Turning a microscope's fine-focus knob rotates a thin shaft, and this pinion takes the motion from the shaft into the reduction gears.

- Shaft: hardened steel, ground to 2.47 mm and plain at this point. The pinion must stay fixed on it in turning and lengthwise.
- Mating gear: acetal, 55 teeth, module 0.4, 20 degrees, profile shift -0.35, 3.5 mm wide, with its axis 13.2 mm from the shaft.
- That gear floats 0.2 mm to either side of its middle position, and the mesh must keep its full width.
- Torque: a friction brake behind the gears slips at an estimated 31 N x 11 mm = 341 N mm. Through 125 to 1 that is 2.7 N mm here.
- Lightly greased, inside a closed knob, 5 to 40 °C.
- 4,000 are needed yearly.

Centre distance and mating gear leave 11 teeth: 2 x 13.2/0.4 - 55. Cut normally, so small a pinion would be undercut, so its profile is shifted outward by 0.35 of the module, matching the gear's -0.35.

The width follows from the float. The gear's 3.5 mm face can wander over 3.9 mm, and a 4 mm pinion covers all of it.

The load is tiny: 2.7/2.2 = 1.2 N at the teeth. Holding on the shaft matters more. Only 0.6 mm of metal lies between tooth root and bore, which leaves no room for a set screw or key. The bore is therefore reamed to 2.45 mm and pressed on with 0.02 mm of interference. A plastic ring this thin would relax and slip, while brass keeps its grip and is easily turned and hobbed.

CAD program (OpenSCAD, mm):

```openscad
// Fine pinion.

$fn = 96;

BACKLASH = 0.05;
FINE_MODULE = 0.4;
FINE_SMALL = 11;
FINE_SHIFT = 0.35;
FINE_BORE = 2.5;
FINE_SHAFT = FINE_BORE - 0.03;
HEIGHT = 4;
eps = 0.01;

function polar(r, angle) = r * [cos(angle), sin(angle)];

// Points along the arc from a through b to c.
function arc(a, b, c, steps = 12) =
    let (
        p = b - a,
        q = c - a,
        centre = a + [q.y * (p * p) - p.y * (q * q), p.x * (q * q) - q.x * (p * p)] / (2 * cross(p, q)),
        u = a - centre,
        v = c - centre,
        start = atan2(u.y, u.x),
        sweep = atan2(cross(u, v), u * v)
    )
    [for (i = [0 : steps]) centre + polar(norm(u), start + sweep * i / steps)];

// Involute teeth of 20 degrees, the first on +x.
module teeth(mod, count, height, shift = 0) {
    pitch = mod * count / 2;
    base = pitch * cos(20);
    tip = pitch + mod * (1 + shift);
    root = pitch - mod * (1.25 - shift);
    mid = (root + tip) / 2;

    function involute(r) = let (a = acos(min(1, base / r))) tan(a) - a * PI / 180;
    function half(r) = 180 / PI * ((mod * (PI / 2 + 2 * shift * tan(20)) - BACKLASH) / (2 * pitch)
        + involute(pitch) - involute(r));

    tooth = concat(
        arc(polar(root, -half(root)), polar(mid, -half(mid)), polar(tip, -half(tip))),
        arc(polar(tip, half(tip)), polar(mid, half(mid)), polar(root, half(root)))
    );

    linear_extrude(height)
        polygon([
            for (k = [0 : count - 1], p = tooth)
                let (a = 360 * k / count)
                [p.x * cos(a) - p.y * sin(a), p.x * sin(a) + p.y * cos(a)]
        ]);
}

difference() {
    teeth(FINE_MODULE, FINE_SMALL, HEIGHT, FINE_SHIFT);
    translate([0, 0, -eps])
        cylinder(d = FINE_SHAFT - 0.02, h = HEIGHT + 2 * eps);
}
```
